- Leads exhaust from a fume chamber at the middle of a wet bench to a vertical duct at its rear.
- Datum: y from the bench's front, z from the ground. The duct's axis is level, at z 280.
- Fume chamber: PP wall with its rear face at y 820 and a round opening of 192 mm.
- Vertical duct: PP pipe, 200 mm outside and 192 mm inside, with its axis at y 1400. Its lower end is cut at 45° to meet this part.
- On the way it passes a steel wall at y 1197.5, through a 202 mm hole.
- Room: floor at z 161, a water pipe above at z 395.
- Flow 0.24 m³/s; suction 200 Pa.
- Alkaline, acid or alcohol fumes at room temperature, and condensate.
- Three per bench, 36 a year.

Fumes of three kinds pass through three alike ducts, so the material must stand all of them. PP does, and it can be hot-gas welded to the chamber and to the vertical pipe.

I saw it from standard pipe, 200 mm outside with a 4 mm wall. One end is square and stands on the chamber's wall around the 192 mm opening, so the bore runs on without a step. The other end is cut at 45°. Against the like cut on the vertical pipe it makes a square bend without a moulded elbow. The length along the axis is 580 mm, with 680 mm below and 480 mm above.

In the 192 mm bore the air moves at 0.24 / 0.029 = 8.3 m/s, a velocity pressure of 41 Pa. A 160 mm pipe with the same wall would raise that to about 105 Pa, over half of the suction available.

The wall would buckle only at about 2 × 1300 / 0.84 × (4/196)³ = 0.026 MPa, far above 200 Pa.

CAD program (OpenSCAD, mm):

```openscad
// Cross duct. The origin is where its axis meets the vertical duct's, at y 1400 and z 280 of the bench.
// Here z runs toward the bench's front, and y up.

$fn = 256;

STUB_Y = 1400;
STUB_D = 200;
PLENUM_Y = [680, 820];
DUCT_WALL = 4;

module ring(inner, outer, z) {
    translate([0, 0, z[0]])
        linear_extrude(z[1] - z[0])
            difference() {
                circle(d = outer);
                circle(d = inner);
            }
}

// A duct along z, its low end cut at 45 degrees through the origin.
module mitred_duct(length) {
    cut = 3 * STUB_D;
    difference() {
        ring(STUB_D - 2 * DUCT_WALL, STUB_D, [-STUB_D, length]);
        rotate([45, 0, 0])
            translate([-cut / 2, -cut / 2, -cut])
                cube(cut);
    }
}

mitred_duct(STUB_Y - PLENUM_Y[1]);
```
